- Rear cover of an oil-filled underwater thruster; it holds the propeller shaft's bearings and seals.
- Datum: the motor can's rear face, aft positive. The can has a 46 mm bore, 64 mm outside, and six M3 threads on a 55 mm circle.
- Two 6901 bearings (12 x 24 x 6) sit from -4 to +2 and from +18 to +24, with a spacer between. They go in from the front with the shaft.
- Two seals for the 10 mm shaft, each 19 x 5 mm, go in from the rear and end at +43.
- A three-armed carrier bolts on at +41: 38 mm centre, 23 mm locating bore 2.1 deep, three screws on a 29 mm circle.
- Propeller thrust of 130 N acts both ways.
- Water flows past it to the propeller. Oil inside is up to 0.3 bar above the sea. 240 a year.

Bearings and seals need a common axis and thrust reverses, so one turned piece of 6061-T6 holds everything.

Both bearings share a 24.01 mm bore. It ends in a shoulder at +24.1, which takes thrust one way with 0.1 mm of play. A groove for a 24 mm circlip in front of the first bearing takes it the other way. An 18 mm relief behind the shoulder clears the turning inner ring.

The seals press into a 19 mm bore, 10 mm deep, from the rear. They can be changed without disturbing the bearings. Round them a 22.9 mm pilot, 2 mm long, centres the carrier, which three M3 threads hold.

At the front, a 45.9 mm spigot with a 2 mm O-ring closes the can. The screw heads sit in 6 mm spot faces with 6 mm of metal under them. Behind the flange the outside tapers to 38 mm, which leads the water in towards the propeller.

The part in FreeCAD (millimetres):

```python
"""Thruster tail.

z points aft, with z = 0 at the can's front face; the brief's datum, the can's rear face, is at z = 130.
"""

import math
import FreeCAD as App
import Part
from FreeCAD import Vector

PITCH = {2.5: 0.45, 3: 0.5, 4: 0.7, 5: 0.8, 6: 1.0, 8: 1.25, 10: 1.5}
CLEAR = {2.5: 2.9, 3: 3.4, 4: 4.5, 5: 5.5, 6: 6.6, 8: 9.0}
GROOVE = {2: (1.5, 2.8), 3: (2.5, 4.0)}  # O-ring cord -> depth and width of its groove
spigot_play = 0.1
seat_play = 0.01
lead_in = 0.5
end_float = 0.1
can_d, can_l, can_bore, can_spigot, can_pcd = 64, 130, 46, 9, 55
can_screws = [30 + 60 * i for i in range(6)]
head_seat = 6
B6901 = (12, 24, 6)  # bore, outside, width; open bearings of clearance C3
circlip_groove = (25.2, 1.3)
seal_size = (10, 19, 5)
ring_relief = 18
shaft_way = 12
prop_bearings = (126, 148)
tail_end, tail_d, tail_pilot, spider_pcd = 171, 38, (23, 2), 29


def polar(r, angle):
    return r * math.cos(math.radians(angle)), r * math.sin(math.radians(angle))


def half_section(*corners):
    """A turned piece's half section, from corners (radius, z)."""
    points = [Vector(r, 0, z) for r, z in corners]
    return Part.Face(Part.makePolygon(points + points[:1]))


def ring_of(z, pcd, angles):
    return [Vector(*polar(pcd / 2, a), z) for a in angles]


def evenly(count, first=0):
    return [first + 360 * i / count for i in range(count)]


def drilled(spot, d, depth):
    return Part.makeCylinder(d / 2, depth, spot - Vector(0, 0, depth))


def tapped(spot, size, depth):
    thread = drilled(spot, size, depth)
    core = drilled(spot, round(size - PITCH[size], 2), depth + 2 * PITCH[size])
    return thread.fuse(core)


def spot_face(spot, d, height):
    return Part.makeCylinder(d / 2, height, spot)


can_plug = can_bore - spigot_play
prop_seat = B6901[1] + seat_play
can_ring_z = 3  # the O-rings' grooves, from the can's faces
tail_seats = prop_bearings[1] + B6901[2] + end_float
tail_floor, circlip_z = tail_seats + 2, prop_bearings[0] - circlip_groove[1]

start, flange = can_l - can_spigot, can_l + head_seat
pilot_d, pilot_l = tail_pilot
pilot_end = tail_end + pilot_l
seal_floor = pilot_end - 2 * seal_size[2]
groove_depth, groove_width = GROOVE[2]
groove_r, groove_end = can_bore / 2 - groove_depth, can_l - can_ring_z

tail = half_section(
    # spigot and its O-ring groove
    (prop_seat / 2 + lead_in, start),
    (can_plug / 2 - lead_in, start),
    (can_plug / 2, start + lead_in),
    (can_plug / 2, groove_end - groove_width),
    (groove_r, groove_end - groove_width),
    (groove_r, groove_end),
    (can_plug / 2, groove_end),
    (can_plug / 2, can_l),
    # flange, cone and pilot
    (can_d / 2, can_l),
    (can_d / 2, flange + 2),
    (can_d / 2 - 3, flange + 2),
    (tail_d / 2, tail_end - 8),
    (tail_d / 2, tail_end),
    (pilot_d / 2 - 0.05, tail_end),
    (pilot_d / 2 - 0.05, pilot_end),
    # seal seat and shaft way
    (seal_size[1] / 2 + lead_in, pilot_end),
    (seal_size[1] / 2, pilot_end - lead_in),
    (seal_size[1] / 2, seal_floor),
    (shaft_way / 2, seal_floor),
    (shaft_way / 2, tail_floor),
    # bearing seat and circlip groove
    (ring_relief / 2, tail_floor),
    (ring_relief / 2, tail_seats),
    (prop_seat / 2, tail_seats),
    (prop_seat / 2, prop_bearings[0]),
    (circlip_groove[0] / 2, prop_bearings[0]),
    (circlip_groove[0] / 2, circlip_z),
    (prop_seat / 2, circlip_z),
    (prop_seat / 2, start + lead_in),
).revolve(Vector(0, 0, 0), Vector(0, 0, 1), 360)

for spot in ring_of(flange, can_pcd, can_screws):
    tail = tail.cut(drilled(spot, CLEAR[3], head_seat))
    tail = tail.cut(spot_face(spot, 6, tail_end - flange))
for spot in ring_of(tail_end, spider_pcd, evenly(3)):
    tail = tail.cut(tapped(spot, 3, 7.5))

result = tail
Part.show(result)
```
